Design the thumb-side half of a spring clamp that presses a glass funnel onto its seat. The datum is the pivot axis, with the funnel in front.

- Pivot: 5 mm pin. The mating lever fits between this one's walls and is 41 mm wide outside.
- Funnel: axis 46 mm in front; flange 57 mm across, its top 10 mm up; throat above it 46 mm across, with a 1.2 mm radius at its foot. Press with 39 N without tilting the funnel, and centre it.
- Two spring legs push up 20 mm behind the pivot, close to the middle, with up to 56 N each. Their wire reaches 13.7 mm up.
- The mating handle starts 28 mm behind and 20.5 mm below the pivot and slopes down and back at 63.5°. This lever's handle lies outside it and closes on it after 8.6°.
- Thumb force 28 N. Must hang on a 5 mm hook.
- Autoclave at 121 °C; 5,000 a year.

Tilt is the danger here: a flat jaw could press on one edge of the flange. The two prongs are therefore bowed downwards by 0.7 mm at a radius of 150 mm, and touch the glass 46 mm from the pivot, in line with the funnel's axis.

The slot between them ends in a half round, 1.2 mm a side clear of the throat, which centres the funnel.

The lever is blanked and formed from 1.9 mm 5052-H32 sheet, which doesn't creep under the springs as plastic would. Its walls stand 41.8 mm apart inside, 0.4 mm a side outside the mating lever, and flare by 18° to pass the flange. A dome 3.5 mm high gives the spring legs their seat and runs round the knee into the handle as a stiffener. The handle is a curved channel 26 mm wide, bent down at 57.5°, with a 6 mm hole near its tip for the hook.

CAD program (build123d, mm):

```python
"""Upper lever."""

from math import copysign, cos, radians, sin, tan
from typing import NamedTuple
from build123d import *

BASE_FLANGE = 12.5
MEMBRANE_PINCHED = 0.12
FUNNEL_FLANGE, THROAT_BLEND = 8, 1.2
THROAT_R = 23
PIVOT_X = 46
SHEET, BEND_R, RIB_BLEND = 1.9, 2, 2
BOW_H, BOW_R, BOW_SLOPE = 0.7, 150, 2  # the upper prongs are bowed, and lie on the flange in line with its axis
JAW_PRESS = 0.04  # the sprung jaw is drawn this far into the flange
WEB_IN = (BASE_FLANGE + MEMBRANE_PINCHED + FUNNEL_FLANGE + BOW_H - JAW_PRESS) / 2
WEB_OUT = WEB_IN + SHEET
LOWER_HALF, SIDE_PLAY = 20.5, 0.4
UPPER_HALF = LOWER_HALF + SIDE_PLAY + SHEET
FLARE_X, UPPER_FORK, LOWER_FORK, WALL_ROOT = 7, 59, 56.5, 9
BULGE_X, BULGE_R, BULGE_H = -19, 11.5, 4.5  # in front of the lower lever's knee
NOTCH_X, NOTCH_HALF = 19.5, 12
HANDLE_HALF, HANG_D, HANG_FROM_TIP = 13, 6, 16


class Lever(NamedTuple):
    half: float  # half width at the pivot
    flare: float  # angle at which the walls spread toward the fork
    fork: float  # from the pivot to the fork's tips
    slot: float  # half width between the prongs
    rib_x: float  # middle of the dome that stiffens the knee
    rib_h: float
    knee_r: float  # bend radius of the web at the knee
    crown_r: float  # bend radius of the rib's crown there
    droop: float  # angle of the handle, away from the back
    channel_r: float  # radius of the handle's section
    depth: float  # from its crown to the bent web
    land: float  # from its crown to its blunted edges, on which the handles meet
    length: float
    tip: float  # height over which its end is rounded
    waist: list  # edge of the web as it narrows to the handle, (x, y)
    wall: list  # edge of the side wall from the rear, (x, z)


UPPER = Lever(half=UPPER_HALF, flare=18, fork=UPPER_FORK, slot=THROAT_R + THROAT_BLEND, rib_x=-17, rib_h=3.5, knee_r=5, crown_r=22,
              droop=57.5, channel_r=22, depth=7.5, land=5.5, length=96.5, tip=9,
              waist=[(-21.5, 16.5, 4), (-35, HANDLE_HALF, 15)],
              wall=[(-21.5, WALL_ROOT), (3, -8.5, 6), (11.5, 7, 5), (UPPER_FORK - 3, 7, 3), (UPPER_FORK, WALL_ROOT)])
LOWER = Lever(half=LOWER_HALF, flare=16.5, fork=LOWER_FORK, slot=22, rib_x=-20, rib_h=3, knee_r=10, crown_r=9,
              droop=-63.5, channel_r=18, depth=8.5, land=7, length=90, tip=17,
              waist=[(-24.5, 16, 3.5), (-36, HANDLE_HALF, 15)],
              wall=[(-24.5, WALL_ROOT), (-24.5, 4.5, 4), (-6, -6, 6), (2, -6, 5), (8.5, 1.5, 3), (LOWER_FORK, 1.5, 3.5), (LOWER_FORK, WALL_ROOT)])
PIN_HOLE_D = 5.2


def outline(points, plane=Plane.XY):
    """A face through points (u, v); a third number rounds that corner."""
    with BuildSketch() as sketch:
        Polygon(*(p[:2] for p in points), align=None)
        for u, v, radius in (p for p in points if len(p) > 2):
            fillet(sketch.vertices().sort_by_distance((u, v, 0))[0], radius)
    return plane * sketch.face()


def mirrored(half):
    """A plan outline from its half on the +y side."""
    return half + [(p[0], -p[1], *p[2:]) for p in reversed(half)]


def handle_plane(lever):
    """On the crown where the straight handle begins: x runs to the tip, z out of the back."""
    a, r = radians(lever.droop), copysign(lever.crown_r, lever.droop)
    origin = (lever.rib_x - r * sin(a), 0, WEB_OUT + lever.rib_h - r * (1 - cos(a)))
    return Plane(origin, x_dir=(-cos(a), 0, -sin(a)), z_dir=(-sin(a), 0, cos(a)))


def lever_form(lever, inset):
    """The solid under a lever's outer face (inset 0) or its inner face (inset SHEET), running on past the trimmed edge."""
    handle, way, flare = handle_plane(lever), copysign(1, lever.droop), radians(lever.flare)
    top, crown, half = WEB_OUT - inset, WEB_OUT + lever.rib_h, lever.half - inset
    front, reach, floor = lever.fork + 10, lever.length + 40, -150
    end = handle.from_local_coords((reach + 10, 0, -lever.depth - inset))
    knee_x, kink_x = end.X + (top - end.Z) / tan(radians(lever.droop)), FLARE_X + inset * tan(flare / 2)

    with BuildPart() as rib:  # a dome on the web that runs round the knee into the handle's channel
        with BuildSketch(Plane.YZ.offset(lever.rib_x)) as section:
            with Locations((0, crown - lever.channel_r)):
                Circle(lever.channel_r - inset)
            with Locations((0, crown - inset)):
                Rectangle(2 * lever.channel_r, 2 * (lever.depth + RIB_BLEND), mode=Mode.INTERSECT)
        revolve(axis=Axis((lever.rib_x, 0, crown - way * lever.crown_r), (0, -way, 0)), revolution_arc=abs(lever.droop))
        extrude(rib.faces().filter_by(Plane(handle.origin, z_dir=handle.x_dir)), reach)
        revolve(split(section.sketch, Plane.XZ, mode=Mode.PRIVATE).faces(), Axis((lever.rib_x, 0, 0), (0, 0, 1)), 180)

    dip, slope = BOW_H + BOW_R * (1 / cos(radians(BOW_SLOPE)) - 1), tan(radians(BOW_SLOPE))
    bowed = [(front, top - dip + (front - PIVOT_X) * slope), (PIVOT_X, top - dip, BOW_R), (PIVOT_X - dip / slope, top, BOW_R)]
    jaw = bowed if lever is UPPER else [(front, top)]
    side = [(front, floor), *jaw, (knee_x, top, lever.knee_r - way * inset), (end.X, end.Z), (end.X, floor)]
    plan = [(end.X, half), (kink_x, half, 20 + inset), (front, half + (front - kink_x) * tan(flare))]
    with BuildPart() as form:
        extrude(outline(side, Plane.XZ), 50, both=True)
        extrude(outline(mirrored(plan)), 200, both=True, mode=Mode.INTERSECT)
        shoulders = form.edges().filter_by(lambda e: (e @ 0).Y * (e @ 1).Y > 0 and min((e @ 0).Z, (e @ 1).Z) > floor + 1)
        fillet(shoulders, BEND_R + SHEET - inset)
        add(rib.part)
        fillet(form.edges(Select.NEW).filter_by(lambda e: handle.to_local_coords(e.center()).X < reach - 1), RIB_BLEND + inset)
        if lever is LOWER:
            with Locations((BULGE_X, 0, WEB_OUT + BULGE_H - BULGE_R)):
                Sphere(BULGE_R - inset, rotation=(90, 0, -90))
            fillet(form.edges(Select.NEW), RIB_BLEND + inset)
    return form.part


lever = UPPER

handle, rear, fork, far = handle_plane(lever), lever.wall[0][0], lever.fork, 140
tip = handle.from_local_coords((lever.length, 0, 0))
plan = [(fork, far), (rear, far), *lever.waist, (-far, HANDLE_HALF)]
notched = [(PIVOT_X - NOTCH_HALF, lever.slot, 20), (NOTCH_X, NOTCH_HALF, 1.5)]
round_the_throat = [(PIVOT_X - lever.slot, lever.slot, lever.slot - 0.2)]  # centres the funnel as the clamp is pushed home
slot = [(fork + 1, lever.slot + 2.5), (fork - 1.5, lever.slot, 3), *(round_the_throat if lever is UPPER else notched)]
below_wall = [*lever.wall, (fork + 1, WALL_ROOT), (fork + 1, -far), (rear - 0.5, -far), (rear - 0.5, WALL_ROOT)]
past_land = [handle.from_local_coords((s, 0, -lever.land - drop)) for s, drop in ((5, 3), (20, 0), (far, 0), (far, 3))]
with BuildPart() as part:
    add(lever_form(lever, 0))
    add(lever_form(lever, SHEET), mode=Mode.SUBTRACT)
    extrude(outline(mirrored(plan)) - outline(mirrored(slot)), far, both=True, mode=Mode.INTERSECT)
    extrude(outline(below_wall, Plane.XZ), far, both=True, mode=Mode.SUBTRACT)
    extrude(outline([(p.X, p.Z) for p in past_land], Plane.XZ), far, both=True, mode=Mode.SUBTRACT)
    with BuildSketch(Plane.YZ):  # round end of the handle
        with Locations(Location((0, tip.Z + copysign(lever.tip, lever.droop)), -copysign(90, lever.droop))):
            Rectangle(far, far, align=(Align.MIN, Align.CENTER))
            Ellipse(lever.tip, HANDLE_HALF + 0.1, mode=Mode.SUBTRACT)
    extrude(amount=-far, mode=Mode.SUBTRACT)
    with Locations(Plane.XZ):
        Hole(PIN_HOLE_D / 2)
    if lever is UPPER:
        with Locations(handle * Pos(lever.length - HANG_FROM_TIP, 0)):
            Hole(HANG_D / 2, lever.depth)

result = part.part
```
